Spilled drinks must not run through the seam between a robot's deck and its removable lid onto the electrics below. Both are 4 mm plates screwed down flat on one frame, with a seam 0.6 mm wide between them. Under the seam the frame has a groove, 12 mm wide and 1 mm deep, centred on it. From the lid's centre the seam runs at x = ±260 and y = ±161, with corners of 28 mm radius. It steps out to y = ±168 for x from 85 to 117 on each side, and in to ±156 within x = ±58. Beside the lid the deck is only a strip, from x = ±260.6 to ±280, with no screw between y = ±262; the frame under it ends at x = ±270. The seal must not hold the plates off the frame, and it must survive repeated opening. 200 are needed a year.

The plates must touch the frame, so the seal has to squeeze down to the groove's 1 mm. Closed-cell foam 1.5 mm thick gives up a third of its height, which takes little force from the screws and soaks up no water. A strip 9 mm wide reaches 4.2 mm under each plate and leaves 1.5 mm of groove free on either side for the foam to spread into.

Beside the lid the deck's present screws are too far apart to keep it down. Soft foam squeezed by a third pushes back with about 0.03 MPa, or 0.13 N per mm of seam under the deck. That would bend a strip of aluminium 19.4 x 4 mm, held fast at both ends of its 322 mm, by 0.13 x 322⁴ / (384 x 69,000 x 103) = 0.5 mm; as the foam eases, the strip would settle about 0.25 mm off the frame. So I have asked the designers of deck and frame for three countersunk M3 x 10 screws more on each side, at x = ±266.5 and y = 0 and ±130, with countersunk holes in the deck and M3 threads in the frame. The foam ends at x = ±264.8, 0.2 mm short of their shanks. Over 130 mm the strip lifts by only 0.01 mm. Without these screws the seal would hold the deck off the frame, so it is not to be made before both parts have them.

The seam has twelve steps and four corners, where a laid strip would need joints or would kink. I cut the ring in one piece from self-adhesive sheet on the laser. It needs no die, and it stays in the groove when the lid is lifted.

The part in CadQuery (millimetres):

```python
"""Hatch gasket. Closes the seam from below, so that the deck drains over its edge"""

import cadquery as cq

HATCH_X, HATCH_Y, HATCH_R, HATCH_GAP = 260, 161, 28, 0.6
HATCH_TAB, HATCH_BAY, HATCH_JOG = (85, 117, 168), (58, 156), 8  # the seam steps round the screws
GASKET = (9, 1.5)


def symmetric(points):
    """A right half and its mirror image, as one run of points."""
    return [*points, *((-x, y) for x, y in reversed(points))]


def hatch_outline(grow=0.0):
    (tab_from, tab_to, tab_y), (bay_to, bay_y) = HATCH_TAB, HATCH_BAY
    seam = [(tab_to + HATCH_JOG, HATCH_Y), (tab_to, tab_y), (tab_from, tab_y), (tab_from - HATCH_JOG, HATCH_Y), (bay_to + HATCH_JOG, HATCH_Y), (bay_to, bay_y)]
    rear = symmetric([(HATCH_X, HATCH_Y), *seam])
    points = [*rear, *((-x, -y) for x, y in rear)]
    outline = cq.Wire.makePolygon([cq.Vector(x, y, 0) for x, y in points], close=True)
    outline = outline.fillet2D(HATCH_JOG, [v for v in outline.Vertices() if abs(v.X) < HATCH_X - 1])
    outline = outline.fillet2D(HATCH_R, [v for v in outline.Vertices() if abs(v.X) > HATCH_X - 1])
    sketch = cq.Workplane("XY").newObject([outline]).toPending()
    return sketch.offset2D(grow) if grow else sketch


def seam_band(width, thickness):
    """A band that lies half under the hatch and half under the deck."""
    outer = hatch_outline((HATCH_GAP + width) / 2).extrude(thickness)
    inner = hatch_outline((HATCH_GAP - width) / 2).extrude(thickness)
    return outer.cut(inner)


result = seam_band(*GASKET)
```
